A soft hose, 9.6 to 14.3 mm outside, must not creep through its pump. It is held between a fixed jaw and this sliding one, which a thumb pulls back. Heights are from the clamp's seat, and x runs from the fixed jaw's lips toward the sliding one.

The fixed jaw has a 90 degree V, 5 mm deep, centred 19.1 mm up. The sliding jaw runs along x on a 3 mm pin 8.5 mm up, above a base whose top is at 5 mm, in a channel 12.6 mm wide. At x 24 a post has a seat 1 mm deep for a coil spring of 8 mm outside, also 19.1 mm up, which gives 7.5 N at 17.5 mm long and 19 N at 9 mm. The jaw needs at least 8 mm of travel and may stand 35 mm high. Pumped liquid can wet it. Make 160 a year.

Facing the fixed V, this jaw has its own 90 degree V, so hoses of any size centre at the same height. Two grooves across it leave ribs that bite. Even at the spring's least force of 7.5 N, the four flanks press with 5.3 N each and hold about 13 N at a friction of 0.6.

A toe at the foot reaches 1 mm past the lips and stops on the fixed jaw, so the lips never close fully. The spring sits in an 8.6 mm well whose floor is at x 7.5, which gives its 17.5 mm when shut. The back ends at x 15.5, leaving 8.5 mm of travel. That opens the lips to 9.5 mm, so the largest hose has to be flattened by about 5 mm to go in, and the sloping mouth above the V helps.

The pin's bore is 3.5 mm, and two pits on top give the thumb a hold. Crossing pockets in so small a piece suit sintered PA12. The thinnest spot, 0.7 mm between a groove and the spring's well, is one to watch.

The model, in build123d:

```python
"""Grip jaw. Drawn shut. A thumb in its two pits draws it back along the pin.

z = 0 is the clamp's seat. The fixed jaw's lips lie at x = -5.5, so x here is 5.5 less than when counted from them.
"""

from build123d import *

HUMP_H = 11
DISC_GAP = 22.2
ROTOR_Z = 19  # inner face of the rear disc of the pump's rotor, from the pump's back; the clamp's seat is HUMP_H from there
TUBE_Z = ROTOR_Z + DISC_GAP / 2
GRIP_W = 12
GRIP_H = 33
GRIP_BASE = 5
GRIP_PLAY = 0.3
GRIP_PIN_Z = 8.5
JAW_BORE = 3.5
VEE_X, VEE, VEE_Z, VEE_MOUTH, RIB_PITCH, RIB_GAP, RIB_DEPTH = -10.5, 5, TUBE_Z - HUMP_H, 5, 4.4, 2, 0.8  # two ribbed 90 degree Vs, for tube of 9.6 to 14.3 outside
JAW_GAP, JAW_END, JAW_SEAT, JAW_PITS, JAW_PIT = 1, 10, 2, (3, 7.5), (2.5, 6, 3)
SPRING_WELL = 8.6
ON_Z = (Align.CENTER, Align.CENTER, Align.MIN)
UNDER_Z = (Align.CENTER, Align.CENTER, Align.MAX)


def vee(lip, back):
    """The face of a jaw from its foot up, with its lips at x = lip: a V for the tube and a lead-in above it. back is 1 or -1."""
    return [(lip, VEE_Z - VEE), (lip + back * VEE, VEE_Z), (lip, VEE_Z + VEE), (lip, VEE_Z + VEE + 1), (lip + back * VEE_MOUTH, GRIP_H)]


def rib_grooves(lip, back):
    with BuildPart() as grooves:
        for y in (-RIB_PITCH / 2, RIB_PITCH / 2):
            with BuildSketch(Plane.XZ.offset(y)):
                Polygon((lip, VEE_Z - VEE - RIB_DEPTH), (lip + back * (VEE + RIB_DEPTH), VEE_Z), (lip, VEE_Z + VEE + RIB_DEPTH), align=None)
            extrude(amount=RIB_GAP / 2, both=True)
    return grooves.part


stop, foot = VEE_X + VEE, GRIP_BASE + GRIP_PLAY
lip, toe = stop + JAW_GAP, 2 * GRIP_PIN_Z - foot
with BuildPart() as jaw:
    with BuildSketch(Plane.XZ):
        Polygon((JAW_END, GRIP_H), *reversed(vee(lip, 1)), (lip, toe), (stop, toe), (stop, foot), (JAW_END, foot), align=None)
    extrude(amount=GRIP_W / 2, both=True)
    add(rib_grooves(lip, 1), mode=Mode.SUBTRACT)
    with Locations(Location((stop, 0, GRIP_PIN_Z), (0, 90, 0))):
        Cylinder(JAW_BORE / 2, JAW_END - stop, align=ON_Z, mode=Mode.SUBTRACT)
    with Locations(Location((JAW_SEAT, 0, VEE_Z), (0, 90, 0))):
        Cylinder(SPRING_WELL / 2, JAW_END - JAW_SEAT, align=ON_Z, mode=Mode.SUBTRACT)
    with Locations(*[(x, 0, GRIP_H) for x in JAW_PITS]):
        Box(*JAW_PIT, align=UNDER_Z, mode=Mode.SUBTRACT)

result = jaw.part
```
